Between the end of a dust duct and the wall of a bag chamber, a vacuum station needs an airtight joint, 60,000 times a year. About the centre of the opening, the duct's end is a rim 40 mm wide and 36 mm high outside, narrowing to 34 mm high at its two sides, with a wall of 2.4 mm; the chamber's wall opposite has a hole of 35 × 31 mm. The chamber is lowered into place past the duct, and its wall leans 0.6°: the gap is 3.8 mm as the wall's lower edge goes by, and ends at about 3.2 mm above the hole and 3.6 mm below it. Suction can reach 20 kPa, and the two parts may sit a few millimetres out of line.

A gap that tapers and varies with two large mouldings wants a soft, thick seal, so this is a ring cut from foam sheet on a steel-rule die. That needs no mould.

The sheet is 5 mm thick. The passing wall squeezes it by 1.2 mm at first and by 1.4 to 1.8 mm once seated, so it ends up about a third compressed all round. Whether the wall's edge slides over the foam without dragging it off the duct is to be tested.

The opening is 35 × 31 mm, like the hole, so no edge stands in the dust. Outside, the ring measures 48 × 44 mm, which is at least 4 mm more than the duct's rim on every side. Foam alone doesn't help there if duct and chamber are out of line: it is squeezed only where duct and wall face each other. On the bare rim that is a band 2.4 mm wide at the sides and down to 1.8 mm above and below the hole. Shifted further than that, the joint leaks, which misses the few millimetres asked for. The duct's designer is therefore asked for a flange round its end, 48 × 44 mm outside like the ring and 2.4 mm thick like the duct's wall. It widens the band to 6.4 mm, so 3 mm out of line still leaves more than 3 mm of squeezed foam. The ring's corners are rounded, by 3 mm outside and 2 mm inside.

The part in build123d (millimetres):

```python
"""Riser gasket."""

import math
from functools import cache
from build123d import *

DRAFT = 0.6  # degrees, on moulded walls that give no other


def rect(x0, x1, y0, y1, r=0):
    with BuildSketch() as s:
        with Locations(((x0 + x1) / 2, (y0 + y1) / 2)):
            RectangleRounded(abs(x1 - x0), abs(y1 - y0), r) if r else Rectangle(abs(x1 - x0), abs(y1 - y0))
    return s.sketch


def tile(w, h, r=0, at=(0, 0)):
    return rect(at[0] - w / 2, at[0] + w / 2, at[1] - h / 2, at[1] + h / 2, r)


def prism(sketch, start, end, draft=DRAFT, along="z"):
    """The sketch, true to size at start, run to end; its sides lean in by the draft. Along x it is drawn in (y, z), along y in (x, z)."""
    plane, sign = {"z": (Plane.XY, 1), "x": (Plane.YZ, 1), "y": (Plane.XZ, -1)}[along]
    plane, solids = plane.offset(sign * start), []
    way = plane.z_dir * math.copysign(1, sign * (end - start))
    for face in sketch.faces():
        solid = Solid.extrude(plane.from_local_coords(face), way * abs(end - start))
        sides = [f for f in solid.faces() if abs(f.normal_at().dot(way)) < 0.5]
        solids.append(solid.draft(sides, Plane(plane.origin, z_dir=way), draft) if draft else solid)
    return Part(solids)


def pad(sketch, start, end, draft=DRAFT, along="z", mode=Mode.ADD):
    add(prism(sketch, start, end, draft, along), mode=mode)


def cut_sheet(sketch, thickness):
    with BuildPart() as p:
        pad(sketch, 0, thickness, 0)
    return p.part


@cache
def make_riser_gasket():
    return cut_sheet(tile(48, 44, 3) - tile(35, 31, 2), 5)


result = make_riser_gasket()
```
